- Turns the steered drive unit of a tow tractor through a toothed ring.
- Ring: hardened, 90 teeth, module 3, 20°, face 22 wide, teeth cut 0.2 thin. Centre distance 162.
- Reducer shaft, pointing down: 22 across, with a 6 mm key to DIN 6885, and a seat 23.5 long from shoulder to tip. The shoulder is 1 above the ring's upper face. An M8 thread in the tip takes a bolt and a washer 34 across.
- Torque at the pinion: 54 N·m rated, 100 N·m peak, in both directions, at up to 75 rpm.
- Greased, indoors, some dust from the floor.
- One in each tractor, 200 a year.

Centre distance and ring leave 18 teeth, just enough to escape undercutting. The peak of 100 N·m is 3.7 kN at the 27 mm pitch radius. By Lewis that is 3,700 / (22 × 3 × 0.31) = 180 MPa at the tooth's root. The strength is there in 42CrMo4, and hardening gives the flanks the wear life that constant reversing against a hard ring needs.

The blank is turned, hobbed, broached for the key, hardened and ground. It is 24 wide, so it overlaps the ring by 1 mm on each side, and it stands 0.5 past the shaft's tip, so that the washer clamps the pinion and not the shaft. Between keyway and tooth root 9 mm of steel remain.

The teeth are 0.2 thin. With the ring's, that makes 0.4 of backlash, or 0.17° of steering.

CAD program (FreeCAD, mm):

```python
"""Steering pinion."""

import math
import FreeCAD as App
import Part
from FreeCAD import Vector

SIDES = (-1, 1)


def sin(angle):
    return math.sin(math.radians(angle))


def cos(angle):
    return math.cos(math.radians(angle))


def tan(angle):
    return math.tan(math.radians(angle))


def polar(r, angle):
    return Vector(r * cos(angle), r * sin(angle), 0)


def line(start, end):
    return Part.LineSegment(start, end).toShape()


def spline(points):
    curve = Part.BSplineCurve()
    curve.interpolate(points)
    return curve.toShape()


def gear_outline(module, teeth, backlash):
    """Involute teeth of 20 degrees; the first lies on +x."""
    pitch = module * teeth / 2
    base, tip, root = pitch * cos(20), pitch + module, pitch - 1.25 * module

    def involute(r):
        a = math.degrees(math.acos(min(base / r, 1)))
        return math.degrees(tan(a)) - a

    def half(r):
        return 90 / teeth - math.degrees(backlash / 2 / pitch) + involute(pitch) - involute(r)

    low = max(base, root + 0.45 * module)
    radii = [low + (tip - low) * (k / 4) ** 1.5 for k in range(5)]
    foot = half(low) + math.degrees(0.22 * module / root)
    neck = (root + 0.25 * module, half(low) + math.degrees(0.075 * module / root))
    edges = []
    for k in range(teeth):
        at, step = 360 * k / teeth, 360 / teeth
        rising, falling = [[polar(r, at + s * half(r)) for r in radii[::-s]] for s in SIDES]
        edges += [
            spline([polar(root, at - foot), polar(neck[0], at - neck[1]), rising[0]]),
            spline(rising),
            line(rising[-1], falling[0]),
            spline(falling),
            spline([falling[-1], polar(neck[0], at + neck[1]), polar(root, at + foot)]),
            line(polar(root, at + foot), polar(root, at + step - foot)),
        ]
    return Part.Face(Part.Wire(edges))


MODULE = 3
PINION_TEETH = 18
BACKLASH = 0.2
FACE = 22
PINION_BORE, PINION_KEY, PINION_W = 22, (6, 13.8), FACE + 2  # keyway to DIN 6885
BORE_CHAMFER = 0.5

pinion = gear_outline(MODULE, PINION_TEETH, BACKLASH).extrude(Vector(0, 0, PINION_W))

# bore, chamfered at both ends
r = PINION_BORE / 2
pinion = pinion.cut(Part.makeCylinder(r, PINION_W))
pinion = pinion.cut(Part.makeCone(r + BORE_CHAMFER, r, BORE_CHAMFER))
pinion = pinion.cut(Part.makeCone(r, r + BORE_CHAMFER, BORE_CHAMFER, Vector(0, 0, PINION_W - BORE_CHAMFER)))

# keyway
pinion = pinion.cut(Part.makeBox(PINION_KEY[1], PINION_KEY[0], PINION_W, Vector(0, -PINION_KEY[0] / 2, 0)))

result = pinion
Part.show(result)
```
